- Closes the underside of a robot's hollow base against dust. It comes off when the motor inside has to be taken out downward.
- Datum: the base's vertical axis, and the floor.
- The face it lies against is 5 mm above the floor. There is no gasket; the joint closes on flange sealant. Nothing may touch the floor.
- Opening to cover: a 284 mm circle on the axis, joined with a rectangle from 60 to 165 mm ahead of the axis and 140 mm wide.
- Four corner pads stand down to the floor. Each begins 112 mm from both centre lines.
- The base has M4 threads: four on a 300 mm circle at 45° to the centre lines, and two at 172 mm ahead, 45 mm to either side.
- No load but its own weight. Indoors, 300 a year.

The gap of 5 mm decides the thickness. A 2 mm sheet with M4 button heads, 2.2 mm high, leaves 0.8 mm above the floor. Nothing loads the plate, so aluminium 5052 is enough, and it does not rust where nobody looks.

It is one flat laser-cut outline without bends. The round part is 312 mm across, which laps the opening by 14 mm and still passes the inner corners of the pads by about 2 mm. A rounded rectangle is joined to it at the front and laps the motor opening by 13 mm. The two inner corners where the shapes meet are rounded to 10 mm.

Six 4.5 mm holes match the threads. Each lies 6 mm from the edge, which leaves 3.75 mm of metal outside it.

The model, in build123d:

```python
"""Bottom plate.

Drawn upside down: z = 0 is the face against the base, 5 mm above the floor, and z points down to the floor.
The base's axis is at x = y = 0, and its front is toward -x.
"""

import math
from dataclasses import dataclass, replace
from build123d import *

CUT = Mode.SUBTRACT
UP = (0, 0, 1)
DOWN = (0, 0, -1)
RIGHT = (0, 1, 0)
BACK = (1, 0, 0)
PITCH = {3: 0.5, 4: 0.7, 5: 0.8, 6: 1.0, 8: 1.25, 10: 1.5, 12: 1.75}
CLEAR = {3: 3.4, 4: 4.5, 5: 5.5, 6: 6.6, 8: 9, 10: 11, 12: 13.5}


def facing(origin, way, turn=0):
    """A place whose z points the given way."""
    return Plane(origin, x_dir=RIGHT if way[0] else BACK, z_dir=way).location * Rot(0, 0, turn)


def polar(radius, angle):
    return radius * math.cos(math.radians(angle)), radius * math.sin(math.radians(angle))


def ring(place, pcd, angles, z=0):
    return tuple(place * Pos(*polar(pcd / 2, a), z) for a in angles)


def spaced(count, first=0):
    return tuple(first + 360 * k / count for k in range(count))


def box_points(u0, u1, v0, v1, radius):
    return [(u0, v0, radius), (u1, v0, radius), (u1, v1, radius), (u0, v1, radius)]


def arcs_of(points, inset=0):
    """The arcs (start, middle, end) of a counter-clockwise outline; straight lines join them."""
    lines = []
    for a, b in zip(points, points[1:] + points[:1]):
        ra, rb = (p[2] if len(p) > 3 else 0 for p in (a, b))
        heading = math.atan2(b[1] - a[1], b[0] - a[0]) - math.asin((rb - ra) / math.dist(a[:2], b[:2]))
        lines.append(heading)
    arcs = []
    for k, p in enumerate(points):
        before, after = lines[k - 1], lines[k]
        turn = (after - before) % math.tau if len(p) > 3 and p[2] > 0 else (after - before + math.pi) % math.tau - math.pi
        radius, centre = math.copysign(p[2], turn), Vector(p[0], p[1])
        outward = [Vector(math.sin(before + turn * t), -math.cos(before + turn * t)) for t in (0, 0.5, 1)]
        if len(p) == 3:
            if radius - inset < 2 and turn > 0 and inset > 0:
                radius = inset + 2
            centre -= outward[1] * (radius / math.cos(turn / 2))
        arcs.append([centre + n * (radius - inset) for n in outward])
    return arcs


def outline(points, inset=0):
    """The sketch of an outline with rounded corners, drawn in by inset."""
    arcs, edges = arcs_of(points, inset), []
    for arc, following in zip(arcs, arcs[1:] + arcs[:1]):
        if (arc[0] - arc[2]).length > 1e-6:
            edges.append(Edge.make_three_point_arc(*arc))
        edges.append(Edge.make_line(arc[2], following[0]))
    return Face(Wire(edges))


def circle(d, u=0, v=0):
    return Pos(u, v) * Face(Wire.make_circle(d / 2))


@dataclass(frozen=True)
class Bolts:
    """A group of screws. Each place lies on the joint face, with z toward the head; grip is what the screw clamps."""

    size: int
    length: int
    grip: float
    places: tuple
    standard: str = "ISO4762"
    through: float = 0  # thickness of a wall that is tapped right through

    @property
    def depth(self):
        pitch = PITCH[self.size]
        return self.through + 2.5 * pitch if self.through else math.ceil(2 * (self.length - self.grip + 1.5 * pitch)) / 2

    @property
    def drilled(self):
        return self.depth + 2 * PITCH[self.size]

    def seen_from(self, place):
        return replace(self, places=tuple(place.inverse() * p for p in self.places))


def plate(sketch, thickness, *cutouts):
    """A flat piece on z = 0 with its cut-outs."""
    with BuildPart() as part:
        extrude(sketch, thickness, dir=UP)
        for cutout in cutouts:
            extrude(cutout, thickness, dir=UP, mode=CUT)
    return part.part


def screw_holes(bolts, place, d=None):
    return [circle(d or CLEAR[bolts.size], p.position.X, p.position.Y) for p in bolts.seen_from(place).places]


PAD_HEIGHT = 5
FOOT_HOLE = 284
MOTOR_HATCH = box_points(-165, -60, -70, 70, 20)  # the opening that the motor comes out through
BOTTOM_AT = facing((0, 0, PAD_HEIGHT), DOWN)
BOTTOM_SCREWS = Bolts(4, 10, 2, ring(BOTTOM_AT, FOOT_HOLE + 16, spaced(4, 45)) + tuple(BOTTOM_AT * Pos(-172, v) for v in (-45, 45)), "ISO7380")

with BuildSketch() as shape:
    add([circle(FOOT_HOLE + 28), outline(MOTOR_HATCH, -13)])
    fillet(shape.vertices().filter_by(lambda v: abs(2 * math.hypot(v.X, v.Y) - FOOT_HOLE - 28) < 0.01 and v.X < 0), 10)

result = plate(shape.face(), BOTTOM_SCREWS.grip, *screw_holes(BOTTOM_SCREWS, BOTTOM_AT))
```
